Hold a ball screw's bearings and its motor in line. Thirty a year, three to a machine.

Datum: screw axis at the bearings' outer end; x runs to the motor.
- Two bearings, 26 outside, fill x = 0 to 16. A cap with 4.5 mm holes, 26 mm square, must press on their outer rings, not on your part.
- Inside follow a spacer and a 17 mm lock nut to x = 29, and a 32 mm coupling from 33 to 68, reached from above.
- Motor face at x = 85: 50 mm pilot, 5.5 mm holes on a 70 mm circle.
- Base: a 64 mm wide groove, its floor 32 below the axis, M5 threads at x = 32 and 62, y = ±14.
- Cover plate against x = 73: 4.5 mm holes at y = ±14, 26.5 above the axis.
- Moving plates pass 20 above the axis up to x = 58, and 34 above beyond.

Peak thrust is 2,700 N.

Bearing seat and motor pilot must share one axis, so both are bored in a single 6061 block. The body is 63.95 mm wide and drops into the base's groove with 0.05 mm of play, which lines it up with the screw.

The block starts at x = 0.5. The seat is therefore 15.5 mm deep for 16 mm of bearings, and the cap meets the outer ring first. Behind it a 21 mm bore passes the lock nut.

A window, 51 x 42 mm and open at the top, gives access to coupling and base screws. It leaves a 10 mm floor under their heads. Thrust acts 32 mm above the base: 2,700 N tips the bracket with 86 N m, about 700 N on the worst M5.

The body stops 18 mm above the axis. Only the 12 mm motor wall rises to 32 mm, for the cover's threads. Both leave 2 mm under the moving plates.

CAD program (build123d, mm):

```python
"""Motor bracket. x is the brief's; the screw's axis lies at z = 44, and the floor of the base's groove at z = 12."""

import math
from collections import namedtuple
from functools import cache
from build123d import *

UP = (0, 0, 1)
DOWN = (0, 0, -1)
RIGHT = (1, 0, 0)
LEFT = (-1, 0, 0)
ON = (Align.CENTER, Align.CENTER, Align.MIN)
PITCH = {3: 0.5, 4: 0.7, 5: 0.8, 6: 1, 8: 1.25, 12: 1.75}
CLEAR = {3: 3.4, 4: 4.5, 5: 5.5, 6: 6.6, 8: 9}
COUNTERBORE = {3: 6.5, 4: 8, 5: 9.5, 6: 11, 8: 14}
LEAD_IN = 0.5  # chamfer at the mouth of every seat
DOWEL_DRILL, REAMER_ROOM = 5.8, 0.5  # for reamed dowel holes, of which this part has none: the drill, and how much deeper it goes
Row = namedtuple("Row", "kind d depth spots way through head sink")


def tapped(d, depth, spots, way=DOWN, through=False):
    return Row("tap", d, depth, spots, way, through, 0, 0)


def cleared(screw, depth, spots, way=DOWN, sink=0):
    return Row("drill", CLEAR[screw], depth, spots, way, True, COUNTERBORE[screw] if sink else 0, sink)


def grid(xs, ys, zs):
    return [(x, y, z) for x in xs for y in ys for z in zs]


def pair(offset, middle=0):
    return (middle - offset, middle + offset)


def drill(*rows):
    """Cuts rows of holes in the part being built. A blind thread has three pitches of core hole under it."""
    for row in rows:
        with Locations(*[Plane(spot, z_dir=row.way) for spot in row.spots]):
            Cylinder(row.d / 2, row.depth, align=ON, mode=Mode.SUBTRACT)
            if row.head:
                Cylinder(row.head / 2, row.sink, align=ON, mode=Mode.SUBTRACT)
            if row.kind == "tap" and not row.through:
                Cylinder((row.d - PITCH[row.d]) / 2, row.depth + 3 * PITCH[row.d], align=ON, mode=Mode.SUBTRACT)
            if row.kind == "ream":  # the drill's point: at the end of a dowel's way, or under its blind hole
                radius, depth = (row.head / 2, row.sink) if row.through else (DOWEL_DRILL / 2, row.depth + REAMER_ROOM)
                Cylinder(radius, depth, align=ON, mode=Mode.SUBTRACT)
                with Locations((0, 0, depth)):
                    Cone(radius, 0, 0.6 * radius, align=ON, mode=Mode.SUBTRACT)


def block(xs, ys, zs, mode=Mode.ADD):
    """A box between two x, two y and two z, in the part being built."""
    with Locations((sum(xs) / 2, sum(ys) / 2, sum(zs) / 2)):
        Box(*(abs(b - a) for a, b in (xs, ys, zs)), mode=mode)


def rod(d, length, at, way=UP, mode=Mode.ADD):
    with Locations(Plane(at, z_dir=way)):
        Cylinder(d / 2, length, align=ON, mode=mode)


def seat(d, depth, at, way):
    """A bore with its lead-in."""
    rod(d, depth, at, way, Mode.SUBTRACT)
    with Locations(Plane(at, z_dir=way)):
        Cone(d / 2 + LEAD_IN, d / 2, LEAD_IN, align=ON, mode=Mode.SUBTRACT)


def pocket(plane, xs, ys, radius, depth):
    """A round-cornered pocket, sunk into the plane."""
    with BuildSketch(plane) as shape:
        with Locations((sum(xs) / 2, sum(ys) / 2)):
            RectangleRounded(xs[1] - xs[0], ys[1] - ys[0], radius)
    extrude(shape.sketch, amount=-depth, mode=Mode.SUBTRACT)


BASE_FLOOR = 12
SCREW_Z = 44
REGISTER_PLAY = 0.05
BRACKET_L, BRACKET_W, BRACKET_H, BRACKET_LOW, MOTOR_WALL = 85, 64, 76, 62, 12
BRACKET_WINDOW, BRACKET_WINDOW_R, BRACKET_FLOOR = ((22, BRACKET_L - MOTOR_WALL), pair(21)), 7, 22
FIXED_BEARING = (10, 26, 8)
CAP_GAP, BEARING_RELIEF = 0.5, 21
CAP_PITCH = 26
MOTOR_PILOT = 50
MOTOR_PCD = 70
BRACKET_SPOTS = [(x, y) for x in (32, 62) for y in pair(14)]
MOTOR_OFF = MOTOR_PCD / 2 * math.sqrt(0.5)


def at_height(spots, z, shift=0):
    return [(x + shift, y, z) for x, y in spots]


BRACKET_Y, WALL_X = pair((BRACKET_W - REGISTER_PLAY) / 2), BRACKET_L - MOTOR_WALL
COVER_SCREWS = (pair(14), [70.5])  # for the cover plate against x = 73
BRACKET_HOLES = [cleared(5, BRACKET_FLOOR - BASE_FLOOR, at_height(BRACKET_SPOTS, BRACKET_FLOOR)),
                 tapped(4, 12, grid([CAP_GAP], pair(CAP_PITCH / 2), pair(CAP_PITCH / 2, SCREW_Z)), RIGHT),
                 tapped(5, 11, grid([BRACKET_L], pair(MOTOR_OFF), pair(MOTOR_OFF, SCREW_Z)), LEFT),
                 tapped(4, MOTOR_WALL, grid([BRACKET_L], *COVER_SCREWS), LEFT, through=True)]


@cache
def make_motor_bracket():
    with BuildPart() as bracket:
        block((CAP_GAP, BRACKET_L), BRACKET_Y, (BASE_FLOOR, BRACKET_LOW))
        block((WALL_X, BRACKET_L), BRACKET_Y, (BRACKET_LOW, BRACKET_H))
        pocket(Plane.XY.offset(BRACKET_LOW), *BRACKET_WINDOW, BRACKET_WINDOW_R, BRACKET_LOW - BRACKET_FLOOR)
        seat(FIXED_BEARING[1], 2 * FIXED_BEARING[2] - CAP_GAP, (CAP_GAP, 0, SCREW_Z), RIGHT)
        rod(BEARING_RELIEF, BRACKET_WINDOW[0][0] + 1, (0, 0, SCREW_Z), RIGHT, Mode.SUBTRACT)
        seat(MOTOR_PILOT, MOTOR_WALL + BRACKET_WINDOW_R, (BRACKET_L, 0, SCREW_Z), LEFT)
        drill(*BRACKET_HOLES)
    return bracket.part


result = make_motor_bracket()
```
